We need the outer upper skin of an unmanned aircraft's right wing panel, 30 a year. Carbon cloth will be laid wet inside it and will carry the flight loads. Your skin gives the cloth its shape and stays on as the weather surface.

Datum: the root's leading edge; x outboard, y aft, z up from the chord plane. The panel is 2,060 mm long. Its chord runs from 490 mm to 338 mm, with the tip's leading edge at y = 25.

The section is two cubic curves, with control points in shares of chord: (0, 0), (0.0012, 0.048), (0.13, 0.092), (0.29, 0.092); then (0.52, 0.092), (0.80, 0.043) and the trailing edge, 1.8 mm high.

A lower skin meets it on the chord plane with a 0.15 mm glue line. Control surfaces with their hinge plates fill 952 mm of their hinge line, from x = 1,075 outboard. They hinge 110 mm ahead of the trailing edge and have a 15 mm nose radius. Two 3.5 mm screws hold the wing tip at x = 2,050, y = 100 and 220.

Since the cloth carries the load, this skin only has to hold its shape while the resin cures and keep the weather out afterwards. Every gram beyond that is dead weight.

I form it from 0.8 mm polycarbonate sheet over one tool. It weighs about 0.7 kg, and each further 0.1 mm would add about 90 g. The sheet brings a smooth outside for the paint, and the tool is free as soon as the sheet has cooled. The section leans 1.4 degrees at the nose, which lets the skin come off the tool.

Off the tool, 0.8 mm does not hold the shape alone: with the skin laid on its crown, a flank that overhangs 250 mm sags about 40 mm under its own weight, and more under wet cloth. The skin must therefore lie in a cradle cut to its outside from the first ply until the resin has cured.

A router trims the rest. The edge stands 0.075 mm above the chord plane, half of the glue line. The opening for the control surfaces starts 12 mm ahead of their hinge, so the lip covers 3 mm of their round nose; its corners have a 3.2 mm radius. The tip's screws pass through 4 mm holes.

The part in CadQuery (millimetres):

```python
"""Starboard wing upper skin.

It is drawn with x outboard and mirrored at the end: the finished skin has its root at x = 0 and its tip at x = -2060.
"""

import math
import cadquery as cq

bond = 0.15  # glue line
seam = bond / 2  # each of two formed skins stands back so far from their seam
wing_skin = 0.8
root_chord, kink_x, kink_chord, kink_sweep = 490, 2060, 338, 25
wing_edge = 1.8
nose_draft = 0.025  # draft at the seam of two formed skins
upper_foil = [(0, 0), (0.048 * nose_draft, 0.048), (0.13, 0.092), (0.29, 0.092), (0.52, 0.092), (0.8, 0.043)]
tip_spigot = 20
tip_screws = (100, 220)
aileron_span = (1075, 2027)
aileron_chord = 110
aileron_nose = 15
aileron_z = 5.8


def steps(a, b, count):
    return [a + (b - a) * k / count for k in range(count + 1)]


def inset(points, wall):
    """An open line of points, moved to its right by wall."""
    points = [cq.Vector(*p) for p in points]
    normals = [cq.Vector((b - a).y, (a - b).x).normalized() for a, b in zip(points, points[1:])]
    normals = [normals[0], *normals, normals[-1]]
    return [p + (a + b) * (wall / (1 + a.dot(b))) for p, a, b in zip(points, normals, normals[1:])]


def lining(points, wall):
    """The inside of a skin whose first point lies on its seam, and whose last is trimmed square."""
    nose, *rest, tail = inset(points, wall)
    return [cq.Vector(nose.x, 0), *rest, tail + (tail - rest[-1]) * ((points[-1][0] - tail.x) / (tail - rest[-1]).x)]


def height(points, y):
    """How high a foil of two cubic curves is at y."""
    points = [cq.Vector(*p) for p in points]
    a, b, c, d = points[:4] if y <= points[3].x else points[3:]
    low, high = 0, 1
    for _ in range(30):
        t = (low + high) / 2
        p = a * (1 - t) ** 3 + b * (3 * t * (1 - t) ** 2) + c * (3 * t * t * (1 - t)) + d * t ** 3
        low, high = (t, high) if p.x < y else (low, t)
    return p.y


trailing_slope = (root_chord - kink_chord - kink_sweep) / kink_x


def trailing(x):
    return root_chord - trailing_slope * x


def leading(x):
    return kink_sweep * x / kink_x


def wing_upper(x):
    lead, chord = leading(x), trailing(x) - leading(x)
    return [(lead + u * chord, v * chord) for u, v in upper_foil] + [(lead + chord, wing_edge)]


def section(x):
    """The skin's closed outline at x."""
    points = wing_upper(x)
    outer = lining(points, 0)
    inner = lining(points, wing_skin)[::-1]
    return (
        cq.Workplane("YZ", origin=(x, 0, 0))
        .bezier(outer[:4])
        .bezier(outer[3:])
        .lineTo(inner[0].x, inner[0].y)
        .bezier(inner[:4])
        .bezier(inner[3:])
        .close()
        .val()
    )


def upper_seat(x, y):
    """A place on the wing's upper side, its z upward."""
    here, out, back = (cq.Vector(u, v, height(wing_upper(u), v)) for u, v in ((x, y), (x + 1, y), (x, y + 1)))
    return cq.Plane(origin=here, xDir=out - here, normal=(out - here).cross(back - here))


lip_share = 0.8  # a fixed skin ends this share of a surface's nose radius ahead of the hinge
gap_r = 3.2

skin = cq.Workplane(obj=cq.Solid.makeLoft([section(x) for x in steps(0, kink_x, round(kink_x / 170))]))
below_seam = cq.Workplane("XY", origin=(0, 0, seam - 10)).box(5000, 2000, 10, centered=(True, True, False))
skin = skin.cut(below_seam)

# The room that the aileron and its hinge ribs take from the skin
aileron_run = aileron_span[1] - aileron_span[0]
gap_front = -lip_share * aileron_nose
hinge_gap = (
    cq.Workplane("XY", origin=(-0.1, gap_front, -60))
    .box(aileron_run + 0.2, 300 - gap_front, 120, centered=False)
    .edges("|Z")
    .fillet(gap_r)
    .rotate((0, 0, 0), (0, 0, 1), -math.degrees(math.atan(trailing_slope)))
    .translate((aileron_span[0], trailing(aileron_span[0]) - aileron_chord, aileron_z))
)
skin = skin.cut(hinge_gap)

# Tip screws, square to the upper side
for y in tip_screws:
    seat = upper_seat(kink_x - tip_spigot / 2, y)
    skin = skin.cut(cq.Workplane(seat).workplane(offset=0.03).circle(4 / 2).extrude(-4))

result = skin.mirror("YZ")
```
